Design the pin that a fitter pushes in by hand to lock the two plastic sections of a split current transformer together, and pulls out again to open it, without tools, in a dry indoor panel. From the case's front face it passes 4.4 mm holes in the front wall (0 to 2 mm), two tongues of the other section (2.2 to 4.6 and 27.4 to 29.8 mm) and the rear wall (30 to 32 mm), and these holes may be out of line at first; an M4 knurled nut then bears on the rear face, with its thread from 34 to 40 mm. A spring pushes the sections apart with up to 47 N, shared by two pins, and finger torque on the nut reaches 0.2 N m; the pin may stand out at most 15 mm in front, and 40,000 are needed a year.

This pin has two loads: the spring across it and the nut along it. Half of 47 N, shared by two tongues, is 12 N at each, or about 1 N/mm² of shear in a 4 mm shank. A torque of 0.2 N m on M4 pulls with about 250 N, or 28 N/mm² over the thread's 8.8 mm². Plain low-carbon steel is ample.

The shank is smooth for the full 32 mm of the case, so no thread bears on the plastic. The M4 thread starts 1.1 mm beyond and is no thicker than the shank, so it passes the same holes. The end tapers to 2 mm, which finds a 4.4 mm hole up to 1.2 mm out of line and draws it straight.

The knurled head is 11 mm across and 8 mm high with its collar. The 8.5 mm collar spreads the nut's pull to about 8 N/mm² on the case, and the step behind the head gives fingers an edge to pull.

I cold head the blank and roll thread and knurl, then blacken it. Turned from 11 mm bar, about three quarters of the steel would become chips.

The model, in CadQuery:

```python
"""Thumb screw. Plain where case and tongues bear on it, and no thicker there than its thread."""

from math import radians, tan
import cadquery as cq

DEPTH = 32
SIDES = (-1, 1)
SCREW_D, SCREW_PITCH, SCREW_L = 4, 0.7, 40
POINT_D = 2
POINT_ANGLE = 30
NECK_L = 1.1
NECK_D, THREAD_END = SCREW_D - 0.65 * SCREW_PITCH, -DEPTH - NECK_L
KNOB_D, KNOB_H, KNOB_EDGE, COLLAR_D, COLLAR_H = 11, 8, 0.4, 8.5, 2.5
KNURL_TEETH, KNURL_ANGLE, KNURL_DEPTH = 30, 30, 0.25


def knob():
    """Collar and diamond-knurled head, standing on the face that bears on the case."""
    head = (
        cq.Workplane(origin=(0, 0, COLLAR_H))
        .circle(KNOB_D / 2)
        .extrude(KNOB_H - COLLAR_H)
        .edges("%CIRCLE")
        .chamfer(KNOB_EDGE)
    )
    for hand in SIDES:
        groove = (
            cq.Workplane()
            .box(KNURL_DEPTH * 2**0.5, KNURL_DEPTH * 2**0.5, KNOB_H)
            .rotate((0, 0, 0), (0, 0, 1), 45)
            .rotate((0, 0, 0), (1, 0, 0), hand * KNURL_ANGLE)
            .val()
        )
        grooves = (
            cq.Workplane(origin=(0, 0, (COLLAR_H + KNOB_H) / 2))
            .polarArray(KNOB_D / 2, 0, 360, KNURL_TEETH)
            .eachpoint(lambda loc: groove.moved(loc), useLocalCoordinates=True)
        )
        head = head.cut(grooves)
    collar = cq.Workplane().circle(COLLAR_D / 2).extrude(COLLAR_H).faces("<Z").chamfer(KNOB_EDGE)
    return head.union(collar)


def cone_length(wide, narrow):
    return (wide - narrow) / 2 / tan(radians(POINT_ANGLE))


screw = (
    cq.Workplane("XZ")
    .polyline([
        (0, -SCREW_L), (POINT_D / 2, -SCREW_L), (SCREW_D / 2, cone_length(SCREW_D, POINT_D) - SCREW_L), (SCREW_D / 2, THREAD_END),
        (NECK_D / 2, THREAD_END), (NECK_D / 2, -DEPTH - cone_length(SCREW_D, NECK_D)), (SCREW_D / 2, -DEPTH), (SCREW_D / 2, 0), (0, 0),
    ])
    .close()
    .revolve(360, (0, 0, 0), (0, 1, 0))
    .union(knob())
)

result = screw
```
